A toothed belt drives the strain wave gear that bends our robot's wrist. This small shaft joins the belt pulley to the gear's wave generator.

Datum: distance y along the shaft from the forearm's middle plane.

- Pilot bearing, 10 × 19 × 5 mm, at y = 63 to 68, in the gear's output.
- Wave generator: bore 15.04 mm, y = 76 to 86.5, 5 × 5 × 10 key.
- Main bearing, 15 × 28 × 7 mm, at y = 86.5 to 93.5.
- Pulley: bore 15.04 mm, y = 96 to 116, 5 × 5 × 16 key centred at y = 105. Its own M4 set screw, on the key, holds it endways.
- Free room ends at y = 62 and at the side cover, y = 118.5.

It runs at up to 4,800 rpm with 1.7 Nm at peak; take 135 N of belt pull at the pulley's middle. Both hubs slide on. 400 a year.

The loads are small, and what counts is true running at 4,800 rpm. I turn the shaft from 42CrMo4 bar, mill both key seats and grind the bearing seats.

From the collar outward it is one diameter, 15.01 mm, from y = 76 to 116. That is 0.01 mm tight in the main bearing, while the hubs, bored slightly larger, slide on. The wave generator, the bearing and the pulley follow each other from the same end.

The collar is 19 mm across and sets the wave generator at y = 76. Behind it the shaft drops to 12.5 mm, then to a 10.01 mm journal for the pilot bearing.

The pulley overhangs the main bearing by 16 mm, so the belt bends the shaft with 135 N × 16 mm = 2.2 Nm. Counting only a 12 mm core, to allow for the key seats, that is 13 MPa, with 5 MPa of torsion.

CAD program (CadQuery, mm):

```python
"""J5 input shaft, for the joint that bends the wrist. It is built along z: z here is the brief's y, from the forearm's middle plane."""

import cadquery as cq

TIGHT = 0.01
LEAD = 0.5  # lead-in chamfer
WRIST_KEY = (5, 16, 3)  # DIN 6885 A: width, length, depth of its seat in the shaft
WAVE_KEY = (5, 10, 3)
KEY_Z = 15
SIDE_Y = 90
PULLEY_Y, PULLEY_WIDE = 96, 20
EAR_Y = 58
WAVE_COVER_Y = 86
PULLEY_BORE = 15  # 6902
WAVE_BORE, WAVE_BEARING_WIDE = 10, 5  # 6800
WAVE_BEARING_Y, WAVE_Y = EAR_Y + 5, 76
WAVE_KEY_Y = (WAVE_Y + WAVE_COVER_Y + 0.5) / 2
PILOT_SEAT, PULLEY_SEAT = WAVE_BORE + TIGHT, PULLEY_BORE + TIGHT
PULLEY_KEY_Y = SIDE_Y + KEY_Z

# (diameter, z)
J5_SHAFT = [
    (0, WAVE_BEARING_Y),
    (PILOT_SEAT, WAVE_BEARING_Y),
    (PILOT_SEAT, WAVE_BEARING_Y + WAVE_BEARING_WIDE),
    (12.5, WAVE_BEARING_Y + WAVE_BEARING_WIDE),
    (12.5, WAVE_Y - 5),
    (19, WAVE_Y - 3),
    (19, WAVE_Y),
    (PULLEY_SEAT, WAVE_Y),
    (PULLEY_SEAT, PULLEY_Y + PULLEY_WIDE),
    (0, PULLEY_Y + PULLEY_WIDE),
]


def key_seat(key, shaft, middle):
    width, length, seat = key
    return (
        cq.Workplane("YZ", origin=(shaft / 2 - seat, 0, middle))
        .slot2D(length, width, 90)
        .extrude(seat + 1)
    )


result = (
    cq.Workplane("XZ")
    .polyline([(d / 2, z) for d, z in J5_SHAFT])
    .close()
    .revolve(360, (0, 0), (0, 1))
    .faces("<Z or >Z")
    .edges()
    .chamfer(LEAD)
    .cut(key_seat(WRIST_KEY, PULLEY_BORE, PULLEY_KEY_Y))
    .cut(key_seat(WAVE_KEY, PULLEY_BORE, WAVE_KEY_Y))
)
```
